- Shows the machine's type, serial number, year, supply and mass to anyone at its front; 2 a year.
- It lies on the front face of a level aluminium rail. Datum: the middle of the rail's 90 mm height.
- The rail has two open slots, 10.2 mm wide, at 22.5 mm above and below the datum. They take M5 sliding nuts anywhere along their length.
- A door passes 6 mm above the rail's top edge, so nothing may stand above the rail.
- Text needs a clear field of at least 70 × 60 mm.
- No load beyond wiping with oily rags. Hands brush past its edges.

The plate has to stay within 90 mm of height and reach both slots, so I make it 76 mm high and 100 mm long. It lies 7 mm inside the rail's edges, clear of the door.

Two 5.5 mm holes are enough if they sit diagonally, at 42 mm left and 22.5 mm up, and the same right and down. One screw goes in each slot, so the plate cannot turn. The screw heads, 9.5 mm across, leave a field 74 mm wide between them over the full height.

It carries no load, so 1 mm of 5052 sheet will do. Laser cutting needs no tool for two plates a year. The corners have a 2 mm radius, and tumbling takes the sharpness off the edges before painting.

Cut and painted alone, the plate would be blank and show nothing. So after painting, the type, serial number, year, supply and mass are laser-engraved through the paint to the bare metal, inside the 74 mm field, where oily rags cannot wipe them off. The paint is dark grey, against which the bare aluminium reads bright. Each plate has its own serial number and the engraving goes barely deeper than the paint, so the program leaves the text off.

The part in CadQuery (millimetres):

```python
"""Rating plate."""

import cadquery as cq

CLEAR = {3: 3.4, 4: 4.5, 5: 5.5, 6: 6.6, 8: 9, 12: 13.5}
GRID = 45
HALF = GRID / 2

# The machine's data are laser-engraved through the paint, between the screw heads; the text is left off
result = (
    cq.Workplane("XY")
    .rect(100, 76)
    .extrude(1)
    .edges("|Z")
    .fillet(2)
    .faces(">Z")
    .workplane(origin=(0, 0, 1))
    .pushPoints([(-42, HALF), (42, -HALF)])
    .hole(CLEAR[5])
)
```
